Close the forward end of a submarine's dry pod, tight to 5 m in fresh water, and let a magnet outside work a switch inside.

Take z into the pod from the tube's end face. The tube is 60 mm outside, with a 56 mm bore to a depth of 11 mm, the first 1.5 mm of it a lead-in. The stock O-ring is 52 × 2.5 mm. The battery's foam pad presses on your inner face at z = 10, below the axis. A circuit board's edge comes to z = 15, and the magnetic switch lies at z = 21.5 near the axis.

The magnet sits in an 8 mm stem that comes in from ahead on the axis and ends at z = 10. Outside, four ribs sloping at 45° keep the plug from working out: on them, radius plus distance ahead of the tube's end is 33 mm. Two plugs a year.

The magnet has to come deep into the plug without an opening into the pod. A blind pocket, 10 mm across and 15 mm deep from the outer face, takes the stem with 1 mm to spare at its end. It reaches z = 11, past the plug's inner face at 10. So a 16 mm boss stands 4 mm proud there, which leaves a 3 mm floor and stops 1 mm short of the board.

The spigot is 55.8 mm across and 10 mm long. Its groove, 52 mm across and 3.4 mm wide, squeezes the ring's cord from 2.5 to 2 mm, which is 20 percent.

A 4 mm flange, as wide as the tube, seats on its end. The flange's edge is cut back 2 mm at 45 degrees to match the ribs, with 1 mm of play.

Acetal turns cleanly, takes up little water and lets the magnet's field through. Every feature is round about one axis, so it is all lathe work.

The part in CadQuery (millimetres):

```python
"""Front plug."""

import cadquery as cq

POD_D = 60
PLUG_D = 55.8
PLUG_L = 10
PLUG_FLANGE = 4
FRONT_PLUG_EDGE = 2
GROOVE_D = 52
GROOVE_Z = (3, 6.4)
KEY_POCKET = (10, 15)
KEY_THIMBLE = (16, 4)


def plug_profile(flange_d, edge):
    """Radius and z of a pod plug: the tube's end seats at z = 0."""
    r, root = PLUG_D / 2, GROOVE_D / 2
    return [(0, -PLUG_FLANGE), (flange_d / 2 - edge, -PLUG_FLANGE), (flange_d / 2, edge - PLUG_FLANGE), (flange_d / 2, 0), (r, 0), (r, GROOVE_Z[0]), (root, GROOVE_Z[0]),
            (root, GROOVE_Z[1]), (r, GROOVE_Z[1]), (r, PLUG_L - 1.5), (r - 0.7, PLUG_L), (0, PLUG_L)]


plug = (
    cq.Workplane("XZ")
    .polyline(plug_profile(POD_D, FRONT_PLUG_EDGE))
    .close()
    .revolve(360, (0, 0), (0, 1))
    # room for the pocket's end, which brings the magnet close to the switch
    .faces(">Z")
    .workplane(origin=(0, 0, PLUG_L))
    .circle(KEY_THIMBLE[0] / 2)
    .extrude(KEY_THIMBLE[1])
    .faces("<Z")
    .workplane(origin=(0, 0, -PLUG_FLANGE))
    .hole(*KEY_POCKET)
)

result = plug
```
